This is the middle housing of a 105 mm robot joint; we need 3,000 a year. Heights are from its rear edge, angles from one front screw.

- Stator carrier: rim 99 mm across, height 0.5 to 6. Notches, 1.95 mm wide at height 6 and 1.63 at height 3, at -7.5, 52.5, 172.5, 242.5 and 282.5°.
- Reduction ring: foot 78.6 mm across, resting at 19 on six ears 7.2 wide and 2.5 thick.
- Six steel sleeves, 4 × 15 mm, on an 89 mm circle from 22.5°, height 6.5 to 21.5; screws through them clamp ears, body and carrier.
- Bearing ring: seats at 27; eight M3 screws on a 98 mm circle; curved pockets 3.5 × 14.5 at radius 48.7, centred 13° either side of each screw.
- Sensor board: underside at 23.8; 2.2 mm screws at radius 44.3, at 37.5, 97.5, 127.5, 217.5 and 307.5°. Its plug, 10.5 × 2.2, passes rearward at radius 46, 112.5°.
- Rotor: 76 mm across, up to 18.3.
- Rear cover: lip 102.1 mm across, 1.3 high.

Peak torque from the ears to the carrier is 20.6 N m.

The body links three rings and passes torque from one to another, so I make it a drum with a deck across it. Glass-filled nylon, injection moulded, gives the bosses and slots in one shot. The deck is 2.5 mm thick, the wall mostly 2.5 to 3 mm.

The ears sit in slots in a collar on the deck, with 0.05 mm a side. Below, five ribs with wedge-shaped ends enter the carrier's notches; at peak each takes 20.6 / (5 × 0.0485) = 85 N. Their uneven angles let the body go on one way only. Six small crush ribs centre it on the carrier's rim without play.

Columns 7.2 mm across surround the steel sleeves, which carry the screws' preload, as nylon would creep. The front screws need threads that last, so their bosses have 4 mm holes for brass inserts. Short curved lips wedge in the bearing ring's pockets and centre it. A walled chute along the side keeps the sensor's lead off the rotor.

CAD program (FreeCAD, mm):

```python
"""Body, front end up. Its rear edge lies at z = 15.5, so heights from that edge are z - 15.5."""

import math

import FreeCAD as App
import Part
from FreeCAD import Vector

OUTER_R = 52.5
SEAM_Z = 15.5  # cover to body
BODY_Z = 42.5  # body to lower race ring
BODY_TOP_R = 52
SEAM_BREAK = 0.2
REAR_TURN = -7.5  # carrier and fixed (reduction) ring, against the front screws
DRAFT = 1
CAST_DRAFT = 3
SHUT_DRAFT = 3  # on the pilot lips
LEAD_IN = 0.4
M3 = 3
RUN_OUT = 1  # drilled beyond a blind thread
FRONT_SCREWS = 8
FRONT_R = 49
TIE_SCREWS, TIE_R, TIE_START = 6, 44.5, 30  # fixed ring, body and carrier
SLEEVE, SLEEVE_HOLE_D = (3.2, 4, 15), 4.1  # bore, outside, length (0.05 to 0.15 under, so the plastic is nipped first): front and tie screws tighten on these, metal to metal
INSERT = (M3, 4, 6)
TAPPING_PILOT_D = 1.75
POCKET_R = 48.7
POCKET_W = 3.5
POCKET_AT = 13
RACE_SCREWS = (22.5, 202.5)
LIP_T, LIP_H, LIP_SPAN = 1.2, 1.5, 12  # the body's pilot lips, which wedge in the pockets
FIXED_FOOT_R = 39.3
EAR_W, EAR_T = 7.2, 2.5
DECK_Z, DECK_T = 34.5, 2.5
BODY_BORE_R = 49.95  # at the carrier's rim
COLLAR_R = 42  # round the fixed ring
FRONT_BOSS_R = 3.7
COLUMN_D, RIB_T = 7.2, 1.9
COLUMN_Z = DECK_Z + EAR_T - SLEEVE[2]
KEY_RIBS, KEY_RIB_R, KEY_RIB_Z = (0, 60, 180, 250, 290), 47.4, 18.8  # uneven: the body goes on one way only
REBATE_R, REBATE_Z = 51.25, 17.2  # takes the cover's lip
CRUSH_RIBS, CRUSH_START, CRUSH_R, CRUSH = 6, 10, 0.6, 0.04  # ribs and pilot lips are squeezed by this, and leave no play
RING_PLAY = 0.3  # round the fixed ring, which its ears centre
FIT_PLAY = 0.05  # a side, at ears and key ribs
LIP_R = POCKET_R + POCKET_W / 2 + CRUSH
CARRIER_R = 49.5
RIM_Z = 21.5
SENSOR_ANGLE = 120  # sensor board's lead, counted from REAR_TURN
SENSOR_LEAD_R = 46
SENSOR_Z = 39.3
SENSOR_SCREWS, SENSOR_SCREW_R, SENSOR_BOSS_W = (15, 105, 195, 285, 345), 44.3, 4.8  # one beside each sensor, and two astride the socket
SENSOR_WINDOW, CHUTE_R, CHUTE_W, CHUTE_WALL = (4.6, 11.5), 43.3, 12.2, 1.5  # the chute leads the encoder's plug past the rotor
UP, DOWN = Vector(0, 0, 1), Vector(0, 0, -1)


def lean(height, angle=DRAFT):
    return height * math.tan(math.radians(angle))


def polar(radius, angle):
    return radius * math.cos(math.radians(angle)), radius * math.sin(math.radians(angle))


def spokes(radius, angles):
    """Places on a circle, each with its x pointing outward."""
    return [App.Placement(Vector(*polar(radius, angle), 0), App.Rotation(UP, angle)) for angle in angles]


def copies(places, *shapes):
    return [shape.transformed(place.toMatrix()) for place in places for shape in shapes]


def outline(corners):
    """Closed wire through corners (point, radius), rounded where the radius is not 0."""
    bends = []
    for k, (point, radius) in enumerate(corners):
        if radius == 0:
            bends.append([point])
            continue
        back = (corners[k - 1][0] - point).normalize()
        ahead = (corners[(k + 1) % len(corners)][0] - point).normalize()
        half = back.getAngle(ahead) / 2
        reach = radius / math.tan(half)
        middle = point + (back + ahead).normalize() * (radius / math.sin(half) - radius)
        bends.append([point + back * reach, middle, point + ahead * reach])
    edges = []
    for bend, following in zip(bends, bends[1:] + bends[:1]):
        if len(bend) == 3:
            edges.append(Part.Arc(*bend).toShape())
        edges.append(Part.LineSegment(bend[-1], following[0]).toShape())
    return Part.Wire(edges)


def section(*corners):
    """Half section to revolve: corners (r, z), or (r, z, radius) where rounded."""
    return Part.Face(outline([(Vector(c[0], 0, c[1]), c[2] if len(c) == 3 else 0) for c in corners]))


def block(start, length, width, z, height, angle=DRAFT, radius=0):
    """Drafted block, from start outward along x; it narrows from z on, and goes down if height is negative."""
    wires = []
    for level, inset in ((z, 0), (z + height, lean(abs(height), angle))):
        x1, x2, y = start + inset, start + length - inset, width / 2 - inset
        rounding = radius - inset if radius else 0
        wires.append(outline([(Vector(*corner, level), rounding) for corner in ((x1, -y), (x2, -y), (x2, y), (x1, y))]))
    return Part.makeLoft(wires, True, True)


def between_screws():
    return [360 / FRONT_SCREWS * k + side * POCKET_AT for k in range(FRONT_SCREWS) for side in (-1, 1)]


def arc_slots(radius, width, span, z, room=0):
    """Two curved slots between each pair of front screws; they end at least room degrees short of the bearing ring's own two small screws, at RACE_SCREWS."""
    slots = []
    for angle in between_screws():
        start = max([angle - span / 2, *(screw + room for screw in RACE_SCREWS if screw < angle)])
        end = min([angle + span / 2, *(screw - room for screw in RACE_SCREWS if screw > angle)])
        inner, outer = [
            [Vector(*polar(r, a), z) for a in (start, (start + end) / 2, end)]
            for r in (radius - width / 2, radius + width / 2)]
        start_tip = Vector(*polar(radius, start), z) + Vector(*polar(width / 2, start - 90), 0)
        end_tip = Vector(*polar(radius, end), z) + Vector(*polar(width / 2, end + 90), 0)
        slots.append(Part.Wire([
            Part.Arc(*outer).toShape(),
            Part.Arc(outer[2], end_tip, inner[2]).toShape(),
            Part.Arc(inner[2], inner[1], inner[0]).toShape(),
            Part.Arc(inner[0], start_tip, outer[0]).toShape()]))
    return slots


def tie_angles(turn=0):
    return [turn + TIE_START + 360 / TIE_SCREWS * k for k in range(TIE_SCREWS)]


under, top_bore, pilot = DECK_Z - DECK_T, LIP_R - LIP_T - 0.1, FIXED_FOOT_R + RING_PLAY
key_angles, key_lean = [REAR_TURN + angle for angle in KEY_RIBS], lean(under + 1 - COLUMN_Z, 0.6)
front_angles = [360 / FRONT_SCREWS * k for k in range(FRONT_SCREWS)]
sensor = REAR_TURN + SENSOR_ANGLE
sensor_screws = spokes(SENSOR_SCREW_R, [sensor + angle for angle in SENSOR_SCREWS])
crush_rib = section((0, REBATE_Z + LEAD_IN), (0.1, REBATE_Z + LEAD_IN), (CRUSH_R - 0.02, REBATE_Z + 1.5), (CRUSH_R, RIM_Z), (CRUSH_R + 0.12, under + 1), (0, under + 1)).revolve(Vector(), UP, 360)

body = section(
    (REBATE_R + lean(REBATE_Z - SEAM_Z), SEAM_Z), (OUTER_R - SEAM_BREAK, SEAM_Z), (OUTER_R, SEAM_Z + SEAM_BREAK), (BODY_TOP_R, BODY_Z),
    (top_bore, BODY_Z), (top_bore - lean(BODY_Z - DECK_Z), DECK_Z, 0.8), (COLLAR_R + lean(EAR_T), DECK_Z), (COLLAR_R, DECK_Z + EAR_T),
    (pilot + LEAD_IN, DECK_Z + EAR_T), (pilot + 0.02, DECK_Z + EAR_T - LEAD_IN), (pilot - 0.03, under),
    (BODY_BORE_R - lean(under - REBATE_Z), under, 0.8), (BODY_BORE_R, REBATE_Z + LEAD_IN), (BODY_BORE_R + LEAD_IN, REBATE_Z), (REBATE_R, REBATE_Z)).revolve(Vector(), UP, 360)

# slots for the fixed ring's ears
ear_slot = block(0, COLLAR_R - FIXED_FOOT_R + 2, EAR_W + 2 * FIT_PLAY, DECK_Z, EAR_T, -DRAFT)
body = body.cut(copies(spokes(FIXED_FOOT_R - 1, tie_angles(REAR_TURN)), ear_slot))

# bosses of the front screws' inserts
boss_h = BODY_Z - DECK_Z + 1
front_boss = Part.makeCone(FRONT_BOSS_R, FRONT_BOSS_R - lean(boss_h), boss_h, Vector(FRONT_R, 0, DECK_Z - 1))
front_boss = front_boss.common(Part.makeCylinder(BODY_TOP_R - 1, boss_h, Vector(0, 0, DECK_Z - 1)))
body = body.fuse(copies(spokes(0, front_angles), front_boss))

# columns of the tie screws, ribbed to the wall
column_h = under + 1 - COLUMN_Z
column = Part.makeCone(COLUMN_D / 2, COLUMN_D / 2 - lean(column_h), column_h, Vector(0, 0, under + 1), DOWN)
column_rib = block(0, BODY_BORE_R + 1 - TIE_R, RIB_T, under + 1, -column_h)
body = body.fuse(copies(spokes(TIE_R, tie_angles(REAR_TURN)), column.fuse(column_rib)))

# key ribs, which pass the torque to the carrier
key_rib = block(0, BODY_BORE_R + 1 - KEY_RIB_R, RIB_T + 2 * key_lean, under + 1, -column_h, 0.6)
body = body.fuse(copies(spokes(KEY_RIB_R, key_angles), key_rib))
# their ends are wedges, which bear on the whole flank of their notches
key_end = block(0, BODY_BORE_R + 1 - KEY_RIB_R, RIB_T, COLUMN_Z, KEY_RIB_Z - COLUMN_Z, CAST_DRAFT)
body = body.fuse(copies(spokes(KEY_RIB_R + key_lean, key_angles), key_end))

crush_angles = [CRUSH_START + 360 / CRUSH_RIBS * k for k in range(CRUSH_RIBS)]
body = body.fuse(copies(spokes(CARRIER_R + CRUSH_R - CRUSH, crush_angles), crush_rib))

# bosses of the encoder board
sensor_h = SENSOR_Z - DECK_Z
sensor_boss = Part.makeCone(SENSOR_BOSS_W / 2, SENSOR_BOSS_W / 2 - lean(sensor_h), sensor_h, Vector(0, 0, DECK_Z))
sensor_rib_l = SENSOR_SCREW_R - COLLAR_R + 1
sensor_rib = block(-sensor_rib_l, sensor_rib_l, SENSOR_BOSS_W - 1.6, DECK_Z, sensor_h)
body = body.fuse(copies(sensor_screws, sensor_boss.fuse(sensor_rib)))

# pilot lips
lip_feet = arc_slots(LIP_R - LIP_T / 2, LIP_T, LIP_SPAN, BODY_Z)
lip_tops = arc_slots(LIP_R - LIP_T / 2, LIP_T - 2 * lean(LIP_H, SHUT_DRAFT), LIP_SPAN, BODY_Z + LIP_H)
body = body.fuse([Part.makeLoft([foot, top], True, True) for foot, top in zip(lip_feet, lip_tops)])

# chute of the encoder's lead, against the wall
chute = block(CHUTE_R - CHUTE_WALL, OUTER_R - CHUTE_R + 2 * CHUTE_WALL, CHUTE_W + 2 * CHUTE_WALL, under + 1, -column_h, DRAFT, 1 + CHUTE_WALL)
chute = chute.cut(block(CHUTE_R, OUTER_R - CHUTE_R, CHUTE_W, under + 1, -column_h, -DRAFT, 1))
chute = chute.common(Part.makeCylinder(BODY_BORE_R + 1, column_h, Vector(0, 0, COLUMN_Z)))
body = body.fuse(copies(spokes(0, [sensor]), chute)).removeSplitter()

# window for the encoder's plug
window = block(-SENSOR_WINDOW[0] / 2, *SENSOR_WINDOW, under, DECK_T, -DRAFT, 1)
body = body.cut(copies(spokes(SENSOR_LEAD_R, [sensor]), window))

insert_hole = Part.makeCylinder(INSERT[1] / 2, INSERT[2] + RUN_OUT, Vector(0, 0, BODY_Z), DOWN)
body = body.cut(copies(spokes(FRONT_R, front_angles), insert_hole))
sleeve_hole = Part.makeCone(SLEEVE_HOLE_D / 2 + lean(DECK_Z - COLUMN_Z, 0.6), SLEEVE_HOLE_D / 2, DECK_Z - COLUMN_Z, Vector(0, 0, COLUMN_Z))
body = body.cut(copies(spokes(TIE_R, tie_angles(REAR_TURN)), sleeve_hole))
sensor_hole = Part.makeCylinder(TAPPING_PILOT_D / 2, SENSOR_Z - SEAM_Z, Vector(0, 0, SEAM_Z))
body = body.cut(copies(sensor_screws, sensor_hole))

result = body.removeSplitter()
Part.show(result)
```
